On each side of a plasma cleaner's cabinet a magazine lift stands on a level shelf, its top 500 mm above the floor; 80 shelves a year are needed, half for each side. Measured outward from the cabinet's side and back from its front face, the lift's four levelling jacks stand at 89 and 259 by 172 and 720 mm, each held down by an M6 screw; upright plates 25.5 out and two 12 mm gussets beneath, centred 90 and 695.5 back, carry the shelf, and a sheet cover is screwed to it with M5 at 380 out and 122, 294, 466 and 638 back, inside walls 398.5 out and 1.5 and 758.5 back. Lift and magazines weigh about 400 N, their leads and 4 mm air tubes must be tied down on the shelf, and weight counts, as the machine may not exceed 500 kg.

The shelf has to carry 400 N on four small feet and be welded to its gussets. It is a flat S235 plate, 367.5 × 721.5 × 12 mm, laser cut, then drilled and tapped in a jig. The 12 mm give an M6 thread two diameters of depth, so no nuts are needed below.

An opening of 140 × 440 between the jacks saves 140 × 440 × 12 mm³ × 7.85 g/cm³ = 5.8 kg. Even if the front jacks, 82 mm behind the gusset's middle, bore everything, the plate beside the opening would see at most 400 × 82 / (227.5 × 12² / 6) = 6 MPa.

Eleven pairs of 5.2 mm holes take cable ties for leads and tubes. Every hole goes right through, so the same plate, turned over, serves on the other side.

The part in build123d (millimetres):

```python
"""Wing shelf. x runs outward from a line 2 mm outside the cabinet's side, y back from its front face; z = 0 is the middle of the plate's thickness."""

from build123d import *

UP = (0, 0, 1)
DOWN = (0, 0, -1)


def both(half, middle=0):
    return (middle - half, middle + half)


def grid(us, vs):
    return [(u, v) for u in us for v in vs]


def row(first, pitch, count):
    return [first + pitch * i for i in range(count)]


def around(centres, pattern):
    return [(u + du, v + dv) for u, v in centres for du, dv in pattern]


TIE_HOLE_D, TIE_PITCH = 5.2, 13  # a tie goes through two holes in the plate
HALF_WIDTH = 450
DEPTH = 760
SHEET = 1.5
FRAME_X, FRAME_FRONT, FRAME_BACK = HALF_WIDTH - SHEET, 27, DEPTH - SHEET
FRAME_MID, FRAME_DEPTH = (FRAME_FRONT + FRAME_BACK) / 2, FRAME_BACK - FRAME_FRONT
TUBE = 50
POST_YS = both((FRAME_DEPTH - TUBE) / 2, FRAME_MID)
WING_X = HALF_WIDTH + 2
WING_W = 398
SHELF_T = 12
PAD_T = 15
PAD_W = 40
SHELF_X = FRAME_X + PAD_T + SHELF_T - WING_X
SHELF_TIE_YS, CROSS_TIE_XS, CROSS_TIE_Y, REED_TIE_AT = row(595, -135, 4), (560, 680), 675, (620, 744)  # under the lift and behind it
LEDGE_SCREW_X = 378
LEDGE_SCREW_YS = row(122, 172, 4)
LIFT_X = 624
SLIDE_Y = 157
JACKS = grid(both(85), (15, 563))
SHIFT_X = -113


def plane_at(way, level):
    return Plane.YZ.offset(level) if way[0] else Plane.XZ.offset(-level) if way[1] else Plane.XY.offset(level)


def pad(way, level, outline, length, mode=Mode.ADD):
    """Extrudes a polygon; a third number at a corner is its radius."""
    with BuildSketch(plane_at(way, level)) as sketch:
        Polygon(*[corner[:2] for corner in outline], align=None)
        for u, v, radius in [corner for corner in outline if len(corner) > 2 and corner[2]]:
            fillet(sketch.vertices().sort_by_distance((u, v, 0))[0], radius)
    extrude(sketch.sketch, amount=length, dir=way, mode=mode)


def block(xs, ys, zs, radius=0, way=UP, mode=Mode.ADD):
    """Extrudes a rectangle between limits; radius rounds the edges that run along way (UP, BACK or RIGHT)."""
    us, vs, span = (ys, zs, xs) if way[0] else (xs, zs, ys) if way[1] else (xs, ys, zs)
    pad(way, min(span), [(us[i], vs[j], radius) for i, j in ((0, 0), (1, 0), (1, 1), (0, 1))], abs(span[1] - span[0]), mode)


def pocket(xs, ys, zs, radius=0, way=UP):
    block(xs, ys, zs, radius, way, Mode.SUBTRACT)


def boss(way, level, points, d, length, mode=Mode.ADD):
    with BuildSketch(plane_at(way, level)) as sketch:
        with Locations(*points):
            Circle(d / 2)
    extrude(sketch.sketch, amount=length, dir=way, mode=mode)


def drill(way, level, points, d, depth):
    boss(way, level, points, d, depth, Mode.SUBTRACT)


def tie_holes(way, level, points, depth, across=(1, 0)):
    """Two holes for a cable tie at each point."""
    holes = {(u + side * across[0], v + side * across[1]) for u, v in points for side in both(TIE_PITCH / 2)}
    drill(way, level, sorted(holes), TIE_HOLE_D, depth)


with BuildPart() as part:
    block((SHELF_X, WING_W - 7), (POST_YS[0] - PAD_W / 2, POST_YS[1] + PAD_W / 2), both(SHELF_T / 2))
    drill(DOWN, SHELF_T / 2, around([(LIFT_X - WING_X, SLIDE_Y)], JACKS), 6, SHELF_T)
    drill(DOWN, SHELF_T / 2, grid([LEDGE_SCREW_X], LEDGE_SCREW_YS), 5, SHELF_T)
    pocket(both(70, LIFT_X - WING_X), (220, 660), both(SHELF_T / 2), 20)
    tie_holes(DOWN, SHELF_T / 2, grid(both(SHIFT_X, LIFT_X - WING_X), SHELF_TIE_YS), SHELF_T)
    tie_holes(DOWN, SHELF_T / 2, around([(-WING_X, 0)], [REED_TIE_AT, *grid(CROSS_TIE_XS, [CROSS_TIE_Y])]), SHELF_T, (0, 0.7))

result = part.part
```
